In a stamping die, a flat blank 75 × 32 mm of 0.4 mm mild steel gets its two long edges bent up to 45°. This part is the lower bending tool.

Datum: centre of the seat at die-face level, x along the 75 mm side.

- Seat: a window 76.01 mm in x and 39.01 mm in y, corners R1, 25 mm deep.
- M5 screws rise 10.5 mm through the plate below, at x = ±22, y = 0.
- A pad 26.2 mm wide in y, with R0.4 edges, presses the blank onto the die face. Beside the pad there is 3.9 mm of free height. On the side where the strip comes in (−y) it ends at y = −17.75, where a clamping plate comes down to strip level.
- The next tool turns the flanges upright, 27 mm apart outside.
- Between strokes the strip travels 4 mm above the die face.
- Estimated bending force 2 kN; oiled strip, 120 strokes a minute.
- 12 a year.

Two ribs do the bending as the pad pushes the blank down between them. Their inner flanks start at y = ±13.03 mm and lean out 2 mm over a height of 2 mm, a slope of 45°. Round the pad's R0.4 edge, the outside of a 45° flange runs down to die-face level at y = 13.1 − 0.4 + 0.8 × √2 − 0.8 = 13.03 mm, so it lies along the flank. Flanks that start at y = ±13.5 mm, the outside of the finished cover, would be 0.47 mm too far out: the flange would come to rest on the rib's rounded edge, at only about 38°. At 2 mm the ribs pass under the lifted strip with 2 mm to spare.

The upper inner edges have R0.8, twice the strip's thickness, because the steel slides over them on every stroke. The ribs end at y = ±17.5 mm, on the incoming side 0.25 mm short of the clamping plate. Outside them the top drops back to die-face level.

I use D2: milled with stock, hardened, the rib form wire-cut, then ground and polished where the steel slides. The form is one profile along the whole 76 mm, so the wire cuts it in one pass direction and the ribs cover the full 75 mm flange. Two M5 threads from below, 13 mm deep, hold it down and leave the working face whole.

CAD program (build123d, mm):

```python
"""Prebend insert. z = 0 is its underside, 25 mm below the datum at die-face level."""

from build123d import *

STRIP_T = 0.4
COVER_L = 75
COVER_W = 27
SLIDE_PLAY = 0.02


def pairs(x, ys):
    return [(side * x, y) for y in ys for side in (-1, 1)]


DIE_T = 25
SCREW = {4: (0.7, 4.5, 8, 5), 5: (0.8, 5.5, 9.5, 5.5), 6: (1, 6.6, 11, 7), 8: (1.25, 9, 14, 9), 12: (1.75, 13.5, 20, 13)}
CORE = {4: 3.3, 5: 4.2, 6: 5, 8: 6.8, 12: 10.2}
TAP_DEPTH = {4: 12, 5: 13, 6: 12, 8: 18, 12: 24}
BEND_INSERT = (COVER_L + 1, 39)
INSERT_R = 1
PREBEND_RIB = (2, 2)
RIB_IN = COVER_W / 2 - 0.47  # where the outside of a 45-degree flange, bent round the pad's edge, meets the die-face level
RIB_OUT, RIB_R = 17.5, 2 * STRIP_T  # the flanges slide over a polished radius
INSERT_TAPS = pairs(22, [0])
EJECTOR_D = 6
BASE = (Align.CENTER, Align.CENTER, Align.MIN)


def holes(points, d, z0, z1):
    if points:
        with Locations(*[(x, y, min(z0, z1)) for x, y in points]):
            Cylinder(d / 2, abs(z1 - z0), align=BASE, mode=Mode.SUBTRACT)


def tapped(points, m, z, way=-1, depth=None):
    """Blind threads from the face at z; the core hole goes three pitches deeper."""
    depth = depth or TAP_DEPTH[m]
    holes(points, m, z, z + way * depth)
    holes(points, CORE[m], z, z + way * (depth + 3 * SCREW[m][0]))


def prism(outlines, z0, z1, mode=Mode.SUBTRACT, plane=Plane.XY):
    """Extrudes outlines, each a list of corners (x, y) or (x, y, radius), from z0 to z1 over a plane."""
    for outline in outlines:
        with BuildSketch(plane.offset(z0)) as sketch:
            Polygon(*[corner[:2] for corner in outline], align=None)
            for x, y, *r in outline:
                if any(r):
                    fillet(sketch.vertices().sort_by_distance((x, y))[0], *r)
        extrude(sketch.sketch, z1 - z0, dir=plane.z_dir, mode=mode)


def rect(size, at=(0, 0), r=0, grow=0):
    w, l = size[0] / 2 + grow, size[1] / 2 + grow
    return [(at[0] + sx * w, at[1] + sy * l, r) for sx, sy in ((-1, -1), (1, -1), (1, 1), (-1, 1))]


def rib_cuts(height, lean):
    """What is cut away between and beside the two ribs that wipe the flanges up."""
    top, above, inner, outer = DIE_T + height, DIE_T + height + 1, RIB_IN, BEND_INSERT[1]
    flank = [(inner, DIE_T, 0), (inner + lean, top, RIB_R), (inner + lean + 1, top, 0), (inner + lean + 1, above, 0)]
    return [flank + [(-y, z, r) for y, z, r in reversed(flank)],
            *[[(s * RIB_OUT, DIE_T), (s * outer, DIE_T), (s * outer, above), (s * RIB_OUT, above)] for s in (-1, 1)]]


rib = PREBEND_RIB
ejectors = ()

with BuildPart() as part:
    prism([rect(BEND_INSERT, r=INSERT_R)], 0, DIE_T + rib[0], Mode.ADD)
    prism(rib_cuts(*rib), -BEND_INSERT[0], BEND_INSERT[0], plane=Plane.YZ)
    holes(ejectors, EJECTOR_D + 2 * SLIDE_PLAY, 0, DIE_T)
    tapped(INSERT_TAPS, 5, 0, 1)

result = part.part
```
